Lower half of the gearbox that turns a floor robot's side brush. Datum: brush axis at the box's underside, x toward the motor, z up, mm.

Neighbours:
- Chassis plate under z 0, 2.4 thick, with a 10.9 hole on the axis.
- Chassis posts ending at z 6.8, at (8, ±20.5) and (52.5, 0), for 2.2 screws.
- Output gear 28.1 across; its hub rests at z 1.6, and its 7 mm journal runs down to the brush.
- Idler, 28.1 across, on a 2 mm pin at x 16.25, from z 1.9.
- Motor pinion at x 32.5.
- Cover at z 8.4.
- Brush hub's top at z −4.5, with a 1.5 thick felt washer above it.

It runs at 170 rpm, with 0.08 N m when jammed, in dust and hair. The same piece must serve both sides of the robot. 400,000 a year.

A jam loads the output teeth with 0.08 / 0.01375 = 5.8 N. On a journal of 7 × 4.8 mm that is 0.2 MPa on average and about 1 MPa at the gear's end, so the moulded PC-ABS can be the bearing itself.

To get that length, the bearing boss goes down through the chassis hole to z −3.2. There it leaves 1.3 mm above the brush hub and squeezes the felt by 0.2 mm, which keeps dust out of the bearing.

The box is a slot-shaped tray of 16.6 mm end radius with 1.6 mm walls, and clears the gears by 0.9 mm. The idler's pin hole goes right through the floor, because the chassis closes it from below.

Three ears at the rim rest on the posts, so the screws clamp cover and case together. The tray is symmetrical about the line of its shafts, and so fits left and right.

The model, in CadQuery:

```python
"""Brush case."""

import math
import cadquery as cq

DRAFT = 0.6
SMALL_CLEAR = 2.5
FLANGE = 20.2
FINE_MODULE = 0.5
FINE_PINION = 10
FINE_TEETH = 55
FINE_MESH = FINE_MODULE * (FINE_PINION + FINE_TEETH) / 2
BOX_R, BOX_RIM, BOX_WALL = 16.6, 8.4, 1.6
BOX_EARS = [(8, 20.5), (8, -20.5), (52.5, 0)]
HUB_TOP = 15.7

PIN_HOLE = 2.04
JOURNAL_D = 7
FELT_GAP = 1.3
FINE_Z = 1.9


def level(z):
    return cq.Workplane("XY", origin=(0, 0, z))


def box_outline(inset=0):
    height = 2 * (BOX_R - inset)
    return level(BOX_RIM).center(FINE_MESH, 0).slot2D(2 * FINE_MESH + height, height)


def box_ears(z0, z1):
    ears = cq.Workplane("XY")
    for u, v in BOX_EARS:
        if v:
            w, h, x, y = 6.4, 10, u, v - math.copysign(1.8, v)
        else:
            w, h, x, y = 10, 6.4, u - 1.8, v
        outline = cq.Sketch().rect(w, h).vertices().fillet(3.1)
        ears = ears.add(level(z0).center(x, y).placeSketch(outline).extrude(z1 - z0))
    return ears


case = box_outline().extrude(-BOX_RIM, taper=DRAFT)
for ear in box_ears(BOX_RIM - BOX_WALL, BOX_RIM).vals():
    case = case.union(cq.Workplane(obj=ear))

hub_end = HUB_TOP + FELT_GAP - FLANGE
case = (
    case.cut(box_outline(BOX_WALL).extrude(BOX_WALL - BOX_RIM, taper=DRAFT))
    .union(level(1).circle(10.65 / 2).extrude(hub_end - 1, taper=DRAFT))
    .union(level(1).center(FINE_MESH, 0).circle(5 / 2).extrude(FINE_Z - 0.1 - 1))
    .cut(level(BOX_WALL).circle((JOURNAL_D + 0.2) / 2).extrude(-5 - BOX_WALL, taper=DRAFT))
)

case = (
    case.copyWorkplane(level(FINE_Z - 0.1))
    .pushPoints([(FINE_MESH, 0)])
    .cskHole(PIN_HOLE, PIN_HOLE + 2 * 0.3, 90)
    .copyWorkplane(level(BOX_RIM))
    .pushPoints(BOX_EARS)
    .hole(SMALL_CLEAR)
)

result = case
```
